We stack 39 fixed blades of an air capacitor with one of these behind each, so 11,700 a year. The spacer sets the distance between blades and passes up to 15 A of RF current along the stack.

Blades are 1 mm thick. Between every two fixed blades a 1 mm rotor blade turns, with 0.75 mm of air on each side. The rotor has 37 spacers of its own, and the two stacks must keep the same pitch from end to end.

From the rotor's axis: the blades sweep a 25 mm radius. Two M4 tie rods, which clamp the stack, run 20 mm either side and 32.4 mm below. The case floor is 38.9 mm below, and there is 26.5 mm of room to each side. The fixed blades are 50 mm wide.

Thickness is the size that counts: one rotor blade and two gaps, 1 + 2 x 0.75 = 2.5 mm. Sheet is never exactly that. An error of 0.02 mm per spacer grows to 0.74 mm over 37 of them, which closes a gap. So these spacers and the rotor's are laser cut from the same 2.5 mm sheets, and both stacks drift together. Tumbling takes off the burrs, which would otherwise add to the thickness.

The shape is a plain bar, 50 x 10 mm, with 1.5 mm corners. It supports the blade over its full width and gives the current a broad face to cross. Its top edge is 2.4 mm below the rotor blades' sweep, well over the 0.75 mm of the working gaps, and its lower edge clears the floor by 1.5 mm.

Two 4.1 mm holes slide over the M4 rods. Aluminium 5052 conducts well and is light, which matters with 39 in a box.

CAD program (build123d, mm):

```python
"""Stator spacer."""

import math
from build123d import *

SHEET = 2
LOAD_AT = (82, 30)
SPUR_M = 1
SPUR_TEETH = 28
WHEEL_TEETH = 52
SPUR_ANGLE = 15.75
MESH_PLAY = 0.2
CENTRES = SPUR_M * (SPUR_TEETH + WHEEL_TEETH) / 2 + MESH_PLAY
ROTOR_AT = (LOAD_AT[0] - CENTRES * math.cos(math.radians(SPUR_ANGLE)), LOAD_AT[1] + CENTRES * math.sin(math.radians(SPUR_ANGLE)))
ROTOR_H = ROTOR_AT[1] - SHEET  # axis over the floor
BLADE_T = 1
BLADE_GAP = 0.75
BLADE_R = 25
BLADE_NOTCH = 19
BLADE_SPACER = BLADE_T + 2 * BLADE_GAP  # both stacks are cut from the same sheets, and so keep the same pitch
BUS_H = 13
BAR_H = 10
TIE_ROD_HOLE = 4.1
TIE_RODS, FRAME_HOLES = [[(s * x, BUS_H / 2 - ROTOR_H) for s in (-1, 1)] for x in (20, 9)]
X = Vector(1, 0, 0)
Z = Vector(0, 0, 1)
DOWN = (Align.CENTER, Align.CENTER, Align.MAX)


def at(point, axis, x_dir=None):
    return Plane(origin=point, x_dir=x_dir, z_dir=axis).location


def on_z(places, z, way=1):
    return [at((x, y, z), Z * way, X) for x, y in places]


def drilled(places, d, depth):
    with Locations(*places):
        Cylinder(d / 2, depth, align=DOWN, mode=Mode.SUBTRACT)


top = TIE_RODS[0][1] + BAR_H / 2
thickness = BLADE_SPACER

low = TIE_RODS[0][1] - BAR_H / 2
with BuildPart() as plate:
    with BuildSketch() as outline:
        with Locations((0, (low + top) / 2)):
            Rectangle(2 * BLADE_R, top - low)
        Circle(BLADE_NOTCH / 2, mode=Mode.SUBTRACT)
        fillet(outline.vertices(), 1.5)
    extrude(amount=thickness)
    drilled(on_z(TIE_RODS, thickness), TIE_ROD_HOLE, thickness)

result = plate.part
```
